Two hose fittings under a spraying drone's tank need a fixed hold. Coordinates in mm: X right as seen from the front, Y aft, both from the craft's centre, Z above ground.

- Tank: M4 bosses at X −24, Y 66 and 84. The floor there is at Z 152.1 and 154.3, rising 7° aft; the bosses stand 2 proud.
- Elbow: screw ear with its flat face at Y 50.5, facing aft, M3 hole at X −18, Z 72.
- Tee: ear face at Y 99.5, facing forward, M3 hole at X −30, Z 137.
- Both ear screws are driven from the fitting's side, with no room to hold a nut.
- A thin cable needs tying near X −20, Z 89, in the plane of the elbow's ear.
- Load: about 0.1 kg of fittings, hose and flow meter, 5 N in a hard landing.
- Chemical drips; 200 a year.

The two ears face each other across 49 mm, with the bosses between and above them. One bent strip reaches all of it: 2 mm 5052-H32, which bends well, cut flat with its holes and folded twice.

The middle lies on the bosses and follows the floor's 7°, so one bend leaves 97° between the legs and the strip, and the other 83°. The inside radii are 2 mm. The front leg drops about 82 mm to the elbow, and the rear one about 23 mm to the tee. Both end 7 mm below their ear's hole.

Pressed-in M3 nuts sit in 4.2 mm holes, so each ear screw needs only one tool. The M4 holes are 4.5 mm. The strip is 28 mm wide, and the front leg tapers to 15 mm at its tip. Two 4 mm holes in that leg, 8 mm apart, take the cable's tie.

The part in OpenSCAD (millimetres):

```openscad
// Hose stay.

$fn = 96;

CLEAR = 4.5;   // M4
CLINCH = 4.2;  // hole for an M3 self-clinching nut
INSERT_RIM = 2;
TANK_SUMP = 144;
TANK_FALL = 7;
MAIN_HOSE = [12, 8];
FITTING_WALL = 4;
METER_AT = [-73, 40, 56];
ELBOW_X = -4;
TEE_AT = [-30, 110, 122];
FITTING_BODY = MAIN_HOSE[0] + 2 * FITTING_WALL + 1;
ELBOW_EAR = [-14, 16];
TEE_EAR = [0, 15];
STAY_T = 2;
STAY_X = -24;
STAY_W = 28;
STAY_TIP = 7;
STAY_SCREWS = [66, 84];
STAY_TIE_D = 4;
STAY_TIES = [[-20, 85], [-20, 93]];  // x and z of the holes for the meter lead's tie
STAY_Y = [METER_AT[1] + FITTING_BODY / 2, TEE_AT[1] - FITTING_BODY / 2];
eps = 0.01;

// The height of the middle line of the tank's floor.
function tank_floor(y) = TANK_SUMP + abs(y) * tan(TANK_FALL);

function arc(centre, r, from, to, steps = 24) =
    [for (i = [0:steps]) let (a = from + (to - from) * i / steps) centre + r * [cos(a), sin(a)]];

EARS = [[ELBOW_X + ELBOW_EAR[0], STAY_Y[0], METER_AT[2] + ELBOW_EAR[1]],
        [TEE_AT[0] + TEE_EAR[0], STAY_Y[1], TEE_AT[2] + TEE_EAR[1]]];

left = STAY_X - STAY_W / 2;
tips = [for (ear = EARS) ear[2] - STAY_TIP];

// The section (y, z) of the bent sheet: up from the elbow's ear, along the tank's floor, and down to the tee's.
module strip() {
    inner = STAY_T;  // inside radius of the bends
    outer = inner + STAY_T;
    under = (INSERT_RIM + outer) / cos(TANK_FALL);
    front = STAY_Y[0] + outer;
    rear = STAY_Y[1] - outer;
    bends = [[front, tank_floor(front) - under], [rear, tank_floor(rear) - under]];
    square_to_floor = 90 + TANK_FALL;

    polygon(concat(
        [[STAY_Y[0], tips[0]]],
        arc(bends[0], outer, 180, square_to_floor),
        arc(bends[1], outer, square_to_floor, 0),
        [[STAY_Y[1], tips[1]], [STAY_Y[1] - STAY_T, tips[1]]],
        arc(bends[1], inner, 0, square_to_floor),
        arc(bends[0], inner, square_to_floor, 180),
        [[STAY_Y[0] + STAY_T, tips[0]]]
    ));
}

// The slanted side of the front leg and the holes for the tie, in x and z.
module front_cuts() {
    foot = [EARS[0][0] - STAY_TIP, tips[0]];
    top = [left, tips[1]];
    low = foot - eps * (top - foot);
    high = top + eps * (top - foot);
    polygon([[high[0], low[1]], low, high]);
    for (tie = STAY_TIES)
        translate(tie) circle(d = STAY_TIE_D);
}

difference() {
    translate([left, 0, 0])
        rotate([90, 0, 90])
            linear_extrude(STAY_W) strip();

    translate([0, STAY_Y[0], 0])
        rotate([90, 0, 0])
            linear_extrude(2 * (STAY_T + eps), center = true) front_cuts();

    // screws into the tank's floor
    for (y = STAY_SCREWS)
        translate([STAY_X, y, tank_floor(y)])
            rotate([TANK_FALL + 180, 0, 0])
                cylinder(d = CLEAR, h = INSERT_RIM + 2 * STAY_T);

    // clinching nuts at the ears
    for (ear = EARS)
        translate(ear)
            rotate([90, 0, 0])
                cylinder(d = CLINCH, h = 2 * (STAY_T + eps), center = true);
}
```
